The two metal halves of a small optical module meet along a seam on each side. Between the screws the seam may stand slightly open and let radio noise out.

Requirements for the strip that closes it:
- It lies in a groove in the lower half, 0.55 mm wide at the top with 1 degree of draft, 0.8 mm deep, give or take 0.07 mm, and 44.3 mm long.
- The upper half is flat there and closes down onto the lower one.
- It must touch both halves along its length without holding them apart.
- It is laid in by hand, and works at up to 70 °C.
- Two per module make 100,000 a year.

Conductive silicone, filled with nickel-graphite, is extruded as a cord and cut to length. A constant section needs only a small extrusion die.

The cord stands 1 mm high in the 0.8 mm groove, so closing the case squeezes it by 20%. Rubber doesn't shrink in volume, and a cord as wide as the groove would hold the halves apart. At 0.3 mm wide with rounded edges, the section is 0.28 mm² in a groove of about 0.43, so it is 66% full when shut.

The room left over is for what varies. Small rubber extrusions commonly vary by 0.1 mm or more. A cord drawn 0.4 mm wide would fill 86% of the groove, but at 0.5 by 1.1 mm it has 0.52 mm², or 121%, and holds the halves apart. Even the narrower cord, 0.1 mm over each way, has 0.42 mm², too much for the shallowest groove, 0.73 mm deep with 0.392 mm². So the width is limited to 0.25 to 0.35 mm and the height to 0.95 to 1.05 mm. This is closer than usual, and the extruder has to agree to it. The largest cord then has 0.351 mm² and fits the shallowest groove, even one cast 0.05 mm too narrow, which has 0.356 mm². The smallest, 0.95 mm high, is still squeezed by 0.08 mm in the deepest, which is 0.87 mm. If it leans from wall to wall there, it stands about 0.89 mm high and still touches both halves.

The cut length of 44 mm leaves 0.15 mm at each end. The rounded edges also help the strip into the narrow groove by hand.

CAD program (OpenSCAD, mm):

```openscad
// Seam shield gasket.

$fn = 96;

// height and width are held to plus or minus 0.05, so that the cord never overfills its groove
GASKET_T = 1;
SEAL_W = 0.3;
SEAL_R = 0.14;
SEAL_L = 44;

module seal_profile() {
    offset(r = SEAL_R)
        offset(delta = -SEAL_R)
            translate([-SEAL_W / 2, 0])
                square([SEAL_W, GASKET_T]);
}

rotate([90, 0, 90])
    linear_extrude(height = SEAL_L, center = true)
        seal_profile();
```
